Between two planetary stages of a robot joint, this part takes the torque from three fast planets to the next stage's sun. Datum: its front face, z = 0.

- The sun ends in 21 stub teeth, module 1.5, turned to 32.6 mm, at z = 0 to 5. A sleeve flange, 34.6 mm across, lies at z = 5 to 6.1.
- Planet bearings 17 × 26 × 5 stand on a 55.2 mm circle at z = 7 to 12. Their inner rings are 19.9 mm outside. The planets begin at z = 6.5.
- Peak torque is 108 N m; speed is 446 rpm.
- In front, a slower cage has a 40 mm bore and ends at z = 3.2. A fixed wall stands at z = 12.5.
- The part floats axially by 0.15 mm each way.
- Greased; 1,200 a year.

Depth is short, so plate, hub and the three axles are one piece, with no pressed pins or screw heads. Each axle carries 108 / (3 × 0.0276) = 1.3 kN. Bending at its foot is only 1,300 × 2.5 / 317 = 10 MPa, so the axles are bored to 13 mm to save mass.

The bearings are held by their fit alone, since nothing can stand beyond z = 12. A bearing's bore may measure 16.992 to 17.000 mm, so an axle of 17.00 mm has no interference in the largest bore, and the ring can creep toward the wall. The axles are therefore milled to 17.01 to 17.02 mm, with each axle gauged, which gives 0.010 to 0.028 mm of interference. They are drawn at 17.015 mm, the middle of the band. A 19 mm shoulder, 0.9 mm high, meets only the inner rings.

The 39 mm hub reaches into the cage's bore, so the spline gets its full 5 mm. It sees 108 / 0.01575 = 6.9 kN over 21 teeth, about 50 MPa, and is pressed. A 35 mm recess takes the sleeve's flange.

Heat-treated 42CrMo4 needs no hardening afterwards that could move the axles. After turning, plate and axles are milled in one set-up. The plate, 2.5 mm thick, is a rounded triangle, with metal only round the axles and hub.

CAD program (FreeCAD, mm):

```python
"""Input carrier. A plate with a splined hub and three hollow axles."""

import math
import FreeCAD as App
import Part
from FreeCAD import Vector


class Stage:
    def __init__(self, module, sun, planet, ring, width):
        self.module, self.sun, self.planet, self.ring, self.width = module, sun, planet, ring, width


def spaced(count, first=0):
    return tuple(first + 360 / count * k for k in range(count))


def polar(r, angle, z=0):
    return Vector(r * math.cos(math.radians(angle)), r * math.sin(math.radians(angle)), z)


EDGE = 0.3
MOUTH = 0.2
STUB_TIGHT = 0.015  # the middle of the axles' band, 17.01 to 17.02; each is gauged, as its fit alone holds the bearing
PIN_TIGHT = 0.02
OUT = Stage(1.5, 21, 18, 57, 11)
IN = Stage(0.8, 23, 46, 115, 5.5)
PRESSURE_ANGLE = 20
BACKLASH = 0.03
pin_circle = lambda s: s.module * (s.sun + s.planet)
stub_d = lambda s: s.module * (s.sun + 0.75)  # a sun's teeth, turned down to a spline
spline_bore = lambda s: s.module * (s.sun - 1)
OUT_SUN_SPLINE = 5
SLEEVE_FLANGE_T = 1.1
CARRIER_L = OUT_SUN_SPLINE + SLEEVE_FLANGE_T
CARRIER_T, CARRIER_HUB_D, CARRIER_RECESS_D, CARRIER_EYE_R = 2.5, 39, 35, 10
STUB_SHOULDER_D, STUB_SHOULDER_L, STUB_BORE_D, STUB_ANGLES = 19, 0.9, 13, spaced(3)  # the input planets' hollow axles
B6803 = (17, 26, 5, 19.9)
STUB_D = B6803[0] + STUB_TIGHT
STUB_TOP = CARRIER_L + STUB_SHOULDER_L + B6803[2]
CARRIER_HUB_L = CARRIER_L - CARRIER_T


def flank(s, teeth, thickness, root_r, tip_r, count=3):
    """(radius, angle from the tooth's middle) up one involute flank."""
    pitch_r, alpha = s.module * teeth / 2, math.radians(PRESSURE_ANGLE)
    base_r, involute = pitch_r * math.cos(alpha), lambda a: math.tan(a) - a
    radii = [root_r + (tip_r - root_r) * (k / (count - 1)) ** 1.3 for k in range(count)]
    return [(r, math.degrees(thickness / pitch_r / 2 + involute(alpha) - involute(math.acos(base_r / r)))) for r in radii]


def toothed(teeth, side, z):
    """A wheel's outline from one flank; its first tooth lies on +X."""
    edges = []
    for a in spaced(teeth):
        up, down = ([polar(r, a + way * half, z) for r, half in side] for way in (-1, 1))
        root_end = polar(side[0][0], a + 360 / teeth - side[0][1], z)
        edges += [
            Part.Arc(*up).toShape(),
            Part.LineSegment(up[-1], down[-1]).toShape(),
            Part.Arc(*reversed(down)).toShape(),
            Part.LineSegment(down[0], root_end).toShape(),
        ]
    return Part.Face(Part.Wire(edges))


def spline_gaps(s, play, z):
    """The gaps of the hub that a sun's stub teeth go into."""
    thickness = s.module * math.pi / 2 - BACKLASH + play
    return toothed(s.sun, flank(s, s.sun, thickness, spline_bore(s) / 2 - 0.05, stub_d(s) / 2 + 0.1), z)


def stubs(d, z, length):
    return [Part.makeCylinder(d / 2, length, polar(pin_circle(IN) / 2, a, z)) for a in STUB_ANGLES]


def carrier_plate():
    """A triangle with round corners about the three axles."""
    points = [polar(pin_circle(IN) / 2 + 2 * CARRIER_EYE_R, a, CARRIER_HUB_L) for a in STUB_ANGLES]
    plate = Part.Face(Part.makePolygon(points + points[:1])).extrude(Vector(0, 0, CARRIER_T))
    upright = [e for e in plate.Edges if abs(e.Length - CARRIER_T) < 1e-6]
    return plate.makeFillet(CARRIER_EYE_R, upright)


# plate, hub and axles
part = carrier_plate().multiFuse(
    [Part.makeCylinder(CARRIER_HUB_D / 2, CARRIER_HUB_L)]
    + stubs(STUB_SHOULDER_D, CARRIER_L, STUB_SHOULDER_L)
    + stubs(STUB_D, CARRIER_L, STUB_TOP - CARRIER_L)
).removeSplitter()

# hub bore and recess
part = part.cut(Part.makeCylinder(spline_bore(OUT) / 2, CARRIER_L))
part = part.cut(Part.makeCylinder(CARRIER_RECESS_D / 2, STUB_TOP, Vector(0, 0, OUT_SUN_SPLINE)))

# both rims of the hub's end, and the axles' ends
rims = [e for e in part.Edges if e.CenterOfMass.z < 1e-5 or e.CenterOfMass.z > STUB_TOP - 1e-5]
part = part.makeChamfer(EDGE, rims)

# axle bores, with their mouths
for bore in stubs(STUB_BORE_D, CARRIER_HUB_L - 1, STUB_TOP - CARRIER_HUB_L + 2):
    part = part.cut(bore)
for a in STUB_ANGLES:
    at = polar(pin_circle(IN) / 2, a, STUB_TOP - MOUTH)
    part = part.cut(Part.makeCone(STUB_BORE_D / 2, STUB_BORE_D / 2 + 2 * MOUTH, 2 * MOUTH, at))

# spline
part = part.cut(spline_gaps(OUT, -PIN_TIGHT, -1).extrude(Vector(0, 0, OUT_SUN_SPLINE + 2)))

result = part
Part.show(result)
```
